- A turned sleeve, 24.97 outside, carries the shaft of a side brush through the soft foam wall of a small boat. Its inner end is held elsewhere; this part holds it near the wall.
- Datum: the shaft axis and the boat's centre line. The sleeve has its full diameter from 106 outboard, and the wall begins at 126.
- The sleeve is pushed in from outboard during assembly and must pass right through.
- This part stands in a groove in a plywood base. The groove runs square to the shaft, 8.2 wide and 2 deep, with its middle 112 outboard and its floor 39 below the axis. M4 T-nuts lie under it, 24 to either side of the axis. The screws come from above.
- A motor, 35 in diameter, runs past on one side, its axis 44.5 from the shaft at the same height.
- When the brush's far end hits a bank, the sleeve pushes sideways here with 139 N.
- Damp air; low mass matters; 100 a year.

The foam wall can't hold the sleeve, so this block takes the whole 139 N down to the plywood. It is milled from aluminium 6061, 8 mm thick.

The bore is 25 H7 right through, with a 0.4 mm lead on the outboard side where the sleeve enters. An arch of 16 mm radius leaves 3.5 mm of metal round it and stays 11 mm clear of the motor.

The foot is 60 wide and 8 high, with 4.5 mm holes at 24 to either side. At 39 mm above the groove's floor, the load makes 5.4 N m, which the screws take as about 113 N over their 48 mm spacing.

A 20 mm hole below the bore saves weight and leaves two legs, each 6 × 8 mm. Together they see less than 20 MPa from push, pull and bending, so the hole costs nothing that matters. Fillets of 3.2 mm join the legs to the foot.

CAD program (CadQuery, mm):

```python
"""Bearing block. The origin is on the shaft axis at the inboard face, 108 from the boat's centre line; y points up and z outboard."""

import cadquery as cq

KEEL_Z = 66  # 37 under water
FLOOR_H = 30
SEAT_SINK = 2
BASE_Z = KEEL_Z + FLOOR_H - SEAT_SINK
PLY_T = 9
M4_CLEAR = 4.5
SHAFT_Z = 140
OUTER_BLOCK_T = 8
BLOCK_R = 16
FOOT_HALF = 30
FOOT_H = 8
FOOT_SCREW_X = 24
BLOCK_FILLET = 3.2
LIGHT_HOLE = 20
LIGHT_HOLE_Y = -26
DADO = 2
FOOT_DROP = SHAFT_Z - (BASE_Z + PLY_T - DADO)
OUTER_FOOT_SCREWS = [(-FOOT_SCREW_X, OUTER_BLOCK_T / 2), (FOOT_SCREW_X, OUTER_BLOCK_T / 2)]
SLEEVE_D = 25


def block_outline():
    """A foot with an arch round the sleeve."""
    top = FOOT_H - FOOT_DROP
    return (
        cq.Workplane("XY")
        .moveTo(-BLOCK_R, 0)
        .lineTo(-BLOCK_R, top)
        .lineTo(-FOOT_HALF, top)
        .lineTo(-FOOT_HALF, -FOOT_DROP)
        .lineTo(FOOT_HALF, -FOOT_DROP)
        .lineTo(FOOT_HALF, top)
        .lineTo(BLOCK_R, top)
        .lineTo(BLOCK_R, 0)
        .threePointArc((0, BLOCK_R), (-BLOCK_R, 0))
        .close()
    )


def sleeve_socket(block):
    """H7, entered from outboard. The bore runs right through."""
    return (
        block.cut(cq.Workplane("XY").circle(SLEEVE_D / 2).extrude(OUTER_BLOCK_T))
        .faces(">Z")
        .edges(cq.selectors.RadiusNthSelector(0))
        .chamfer(0.4)
    )


block = sleeve_socket(block_outline().extrude(OUTER_BLOCK_T))
block = (
    block.edges("|Z")
    .filter(lambda e: abs(e.Center().y - (FOOT_H - FOOT_DROP)) < 0.01 and abs(e.Center().x) < FOOT_HALF - 1)
    .fillet(BLOCK_FILLET)
)
block = block.cut(
    cq.Workplane("XY").center(0, LIGHT_HOLE_Y).circle(LIGHT_HOLE / 2).extrude(OUTER_BLOCK_T)
)
block = block.cut(
    cq.Workplane("XZ", origin=(0, -FOOT_DROP, 0))
    .pushPoints(OUTER_FOOT_SCREWS)
    .circle(M4_CLEAR / 2)
    .extrude(-(FOOT_H + 1))
)

result = block
```
